The drone's rear propeller is carved from beech and clamped to the engine's hub by four M5 cap screws on a 29 mm circle. We need something between screw heads and wood that keeps the heads from sinking in, 60 a year.

Measured from the shaft's axis, the propeller's boss is 22 mm thick and has a flat about 43 mm wide. A 9.9 mm pilot on the shaft passes through the boss and stands 4 mm proud of it; your piece should centre on that. The screws are 35 mm long with 8.5 mm heads, and the hub is tapped 12 mm deep.

The engine gives up to 6 N m, in pulses, at up to 8,000 rpm. The piece turns with the propeller, so it must be balanced. It sits in exhaust, rain and sun.

Wood creeps under small, hard-pressed areas, and then the clamp loosens. The four heads alone would bear on about 130 mm2. A single disc of 45.5 mm bears on some 1,400 mm2, more than ten times as much. It overhangs the flat by only about 1 mm at each side.

I cut it by laser from 4 mm 6061-T6. It is light, does not rust in the wet, and is stiff enough to carry the load between the screws. At 4 mm it ends level with the pilot. The screws then pass 26 mm of wood and plate and have 9 mm left for the hub's 12 mm thread.

The bore is 10.3, which centres the disc on the pilot with little play. The four holes are 5.5 on the 29 mm circle. Everything is symmetrical about the axis, so the disc is balanced as cut and can go on either way round.

The model, in CadQuery:

```python
"""Pusher washer."""

import math
import cadquery as cq

PUSHER_PILOT = 10
PUSHER_CIRCLE = 29
PUSHER_HOLE = 5.5
PUSHER_WASHER = 4


def grid(pitch, y=0):
    return [(i * pitch[0] / 2, y + j * pitch[1] / 2) for j in (-1, 1) for i in (-1, 1)]


def bolt_circle(diameter):
    return grid((diameter / math.sqrt(2),) * 2)


circle = PUSHER_CIRCLE
hole = PUSHER_HOLE
bore = PUSHER_PILOT + 0.3
thickness = PUSHER_WASHER

result = (
    cq.Workplane("XY")
    .circle(circle / 2 + 1.5 * hole)
    .circle(bore / 2)
    .pushPoints(bolt_circle(circle))
    .circle(hole / 2)
    .extrude(thickness)
)
```
